Halfway up the suit's jointed back, one segment takes the ends of four drives and the chest strap. Ten a year.

Datum: its ball centre; x outward, y forward, z up. Below is a cup of 11.2 mm radius; above, a ball of 11 mm radius at z 31.5. Cords of 6 mm run at x ±15.5. A 7 by 1.2 mm check link hangs on a 3 mm pin at the datum, and another slides on a pin at z 14.5, reaching down to z 8.7.

Each drive ends in a 21 mm round mount on a 14 mm foot with an M4 screw. Seat centres: (±40, −3, 7), facing back and 12° outward; (±61, 6, 17.5), facing back and 25° outward. A drive pushes or pulls up to 62 N, nearly upright, at a point 15 mm off its foot. Between each outer foot and its seat lies a steel strap anchor, 1.2 mm thick and 16 mm wide, with a bar 9 to 11.5 mm out from the seat's centre. The 10 mm chest strap is sewn round this bar and leaves outward. The child's back is at y 9 in the middle and y 23 at x 75.

The four mounts set the shape: a middle with ball and cup, and wings that carry the feet. The wings span 150 mm and sweep forward to y 21 at their tips, so they follow the child's back. They do touch it: at x 60 their front is at y 16.8 and the back, near their upper edge, at y 16.2, so they press about 0.6 mm into it. Their front edges are broken by 0.8 mm.

It is a PLA print, since each child needs another size. It stands on its wing tips with support under the hollow front. The mount seats then face up and print clean, and the upright drive forces bend the wings along the layers. The weakest section is at a cord's hole, 25 mm high with about 7 mm of depth left. An outer drive gives 62 N × 52 mm = 3.2 N m there, about 4.5 MPa, which PLA bears easily.

Each seat is a flat 16 mm pad with a 5 mm hole, 6.6 mm deep, for a heat-set M4 insert. A cone of free space above it clears the mount. Shallow beds beside the outer seats leave room for the loop of webbing.

CAD program (CadQuery, mm):

```python
"""Anchor vertebra."""

from math import atan, atan2, cos, radians, sin, sqrt, tan
import cadquery as cq

SPINE_BALL_R, SPINE_PLAY, SPINE_BACK, SPINE_FRONT, BUTTON_FROM, BUTTON_ROUND = 11, 0.2, -8, 8, -4, 1.5
BLEND_W, BLEND_H = 4, 1  # round the upper half of a button
VERTEBRA_PITCH = 31.5
VERTEBRA_FOOT = -1
VERTEBRA_TOP = 24
CHANNEL = [(18, -5.5), (21.5, SPINE_BACK)]
ANCHOR_OUTLINE = [(21.5, VERTEBRA_FOOT), (46, -2), (75, 15), (75, 26), (52, 26), (27, VERTEBRA_TOP)]
ANCHOR_PLAN = [*CHANNEL, (27, SPINE_BACK), (50, 1), (75, 14), (75, 21), (72, 21), (55, 15), (30, SPINE_FRONT)]
BACK_PITCH = 59
SCOOP_L = 6
CORD_HOLE_D = 6.6
CORD_X = 15.5
SKIN_CHAMFER = 0.8
CHECK_W = 7
CHECK_PLAY = 0.3
CHECK_SLOT_AT = 17
CHECK_SLOT_L = 2.3
CHECK_POCKET, CHECK_MOUTH = (CHECK_W + 2 * CHECK_PLAY, 1.8), [(8.4, 2.6, 4.2), (10, 5, -4)]  # width and depth; the mouth has two steps, each with its top
CHECK_PIN_D, CHECK_PIN_L, CHECK_PIN_SUNK, BRIDGE_STEP = 3, 10, 1, 0.4
CUP_RELIEF_FROM, CUP_RELIEF_R = 4.5, 12.7  # a cup opens toward the wearer, so that nothing closes next to the skin
FOOT_D = 14
BARREL_D = 21
LEAD_IN = 0.4
INSERT_D = 5
INSERT_HOLE_DEPTH = 6.6
PAD_D = 16
STRAP_W, STRAP_T, STRAP_PLAY = 10, 1, 0.6
LOOP_L = 14
CHEST_HEADING = -8


def pair(tool):
    return tool.mirror("YZ", union=True)


def cone(plane, low_r, high_r, height, start=0):
    """A cone along the plane's normal, from this distance above the plane."""
    solid = cq.Solid.makeCone(low_r, high_r, height, cq.Vector(0, 0, start))
    return cq.Workplane(obj=solid.moved(cq.Location(plane)))


def seat(at, swing):
    """A seat that faces backward, swung outward by this angle; its x lies level and points outward."""
    s = radians(swing)
    return cq.Plane(at, (cos(s), sin(s), 0), (sin(s), -cos(s), 0))


ANCHOR_INNER_SEAT, ANCHOR_OUTER_SEAT = seat((40, -3, 7), 12), seat((61, 6, 17.5), 25)


def add_mount_seats(body, seats, depth=5):
    """A flat pad for each ball mount, room for its barrel, and the hole for its insert."""
    for plane in seats:
        body = body.union(pair(cq.Workplane(plane).circle(PAD_D / 2).extrude(-depth)))
    for plane in seats:
        body = body.cut(pair(cone(plane, PAD_D / 2 + 1, BARREL_D / 2 + 5, 10)))
    for plane in seats:
        body = body.cut(pair(cq.Workplane(plane).circle(INSERT_D / 2).extrude(-INSERT_HOLE_DEPTH)))
        body = body.cut(pair(cone(plane, INSERT_D / 2, INSERT_D / 2 + LEAD_IN, LEAD_IN, -LEAD_IN)))
    return body


def cut_strap_beds(body, end):
    """Room for the loop of webbing under each strap anchor's bar."""
    bed = (
        cq.Workplane(end)
        .workplane(offset=-STRAP_T - 0.2)
        .center((FOOT_D + STRAP_T) / 2, 0)
        .box(LOOP_L, STRAP_W + STRAP_PLAY, 4 * STRAP_T, centered=(False, True, False))
    )
    return body.cut(pair(bed))


def cut_cord_holes(body, low, high, d=CORD_HOLE_D):
    holes = (
        cq.Workplane("XY", origin=(0, 0, low))
        .pushPoints([(-CORD_X, 0), (CORD_X, 0)])
        .circle(d / 2)
        .extrude(high - low)
    )
    return body.cut(holes)


def cut_cup(body, z, flare=8, scoop=SCOOP_L):
    """The seat of the next segment's ball, and the scoop behind it."""
    back = cq.Workplane("XZ", origin=(0, 0, z))
    body = body.cut(back.sphere(SPINE_BALL_R + SPINE_PLAY))
    return body.cut(cone(back.plane, SPINE_BALL_R - 0.5, SPINE_BALL_R + flare, scoop, 2.5))


def cut_pin_hole(body, z, width, depth):
    """A check pin's hole across a pocket of this width and depth. A step in the pocket's roof lets the printer bridge beside the hole first."""
    front = cq.Workplane("ZX", origin=(0, SPINE_FRONT - CHECK_PIN_SUNK, z))
    step = depth / 2 + BRIDGE_STEP
    return (
        body.cut(front.circle(CHECK_PIN_D / 2).extrude(-CHECK_PIN_L))
        .cut(cone(front.plane, CHECK_PIN_D / 2, CHECK_PIN_D / 2 + 2 * LEAD_IN, 2 * CHECK_PIN_SUNK))
        .cut(cq.Workplane("XY", origin=(0, -step / 2, z)).box(width, step, CHECK_PIN_D))
    )


def cut_check_pocket(body, z):
    """Under the cup at this height: the pocket that guides a check link, the hole for its pin, and the cup's relief."""
    length = CHECK_SLOT_AT + CHECK_SLOT_L + CHECK_W / 2 + 2 * CHECK_PLAY
    body = body.cut(cq.Workplane("XY", origin=(0, 0, z)).rect(*CHECK_POCKET).extrude(-length))
    body = cut_pin_hole(body, z - CHECK_SLOT_AT, *CHECK_POCKET)
    relief = cq.Plane.named("ZX", origin=(0, CUP_RELIEF_FROM, z))
    return body.cut(cone(relief, SPINE_BALL_R - 1, CUP_RELIEF_R, SPINE_FRONT - CUP_RELIEF_FROM))


def cut_check_mouth(body):
    """In a segment's ball: the mouth in which its check link swings, and the hole for its pin."""
    for width, depth, top in CHECK_MOUTH:
        body = body.cut(cq.Workplane("XY", origin=(0, 0, top)).rect(width, depth).extrude(-(top + SPINE_BALL_R)))
    return cut_pin_hole(body, 0, *CHECK_MOUTH[0][:2])


def border(faces):
    """The edges round a patch of faces."""
    edges = [edge for face in faces for edge in face.Edges()]
    return [edge for edge in edges if sum(edge.isSame(other) for other in edges) == 1]


def spine_ball():
    """The ball at a segment's foot: flat in front, and a round button behind."""
    flat_r, button_r = (sqrt(SPINE_BALL_R**2 - y**2) for y in (SPINE_FRONT, BUTTON_FROM))
    return (
        cq.Workplane("XY")
        .moveTo(0, SPINE_FRONT)
        .lineTo(0, SPINE_BACK)
        .lineTo(button_r, SPINE_BACK)
        .lineTo(button_r, BUTTON_FROM)
        .threePointArc((SPINE_BALL_R, 0), (flat_r, SPINE_FRONT))
        .close()
        .revolve(360, (0, 0), (0, 1))
        .faces("<Y")
        .edges()
        .fillet(BUTTON_ROUND)
    )


def button_blend():
    """The channel's floor sweeps up to the button."""
    floor, button_r = CHANNEL[0][1], sqrt(SPINE_BALL_R**2 - BUTTON_FROM**2)
    # the arc leaves the floor at a slope of 0.1
    bulge = tan((atan2(BLEND_H, BLEND_W) - atan(0.1)) / 2) / 2
    middle = (button_r + BLEND_W / 2 - BLEND_H * bulge, floor - BLEND_H / 2 + BLEND_W * bulge)
    return (
        cq.Workplane("XY")
        .moveTo(button_r + BLEND_W, floor)
        .threePointArc(middle, (button_r, floor - BLEND_H))
        .lineTo(button_r - 1, floor)
        .close()
        .revolve(180, (0, 0), (0, -1))
    )


def segment_blank(outline, plan):
    """What the outline and the plan have in common, with the edges of its front broken."""
    outline_solid, plan_solid = (
        cq.Workplane(plane)
        .polyline([*half, *((-x, y) for x, y in reversed(half))])
        .close()
        .extrude(BACK_PITCH, both=True)
        for plane, half in (("XZ", outline), ("XY", plan))
    )
    blank = outline_solid.intersect(plan_solid)
    front = [face for face in blank.faces().vals() if face.normalAt().y > 0.5]
    return blank.newObject(border(front)).chamfer(SKIN_CHAMFER)


part = segment_blank(ANCHOR_OUTLINE, ANCHOR_PLAN).union(spine_ball()).union(button_blend())
part = cut_cup(part, VERTEBRA_PITCH)
part = cut_check_pocket(part, VERTEBRA_PITCH)
part = cut_check_mouth(part)
part = add_mount_seats(part, [ANCHOR_INNER_SEAT, ANCHOR_OUTER_SEAT])
part = cut_strap_beds(part, ANCHOR_OUTER_SEAT.rotated((0, 0, CHEST_HEADING)))
part = cut_cord_holes(part, VERTEBRA_FOOT, VERTEBRA_TOP)

result = part
```
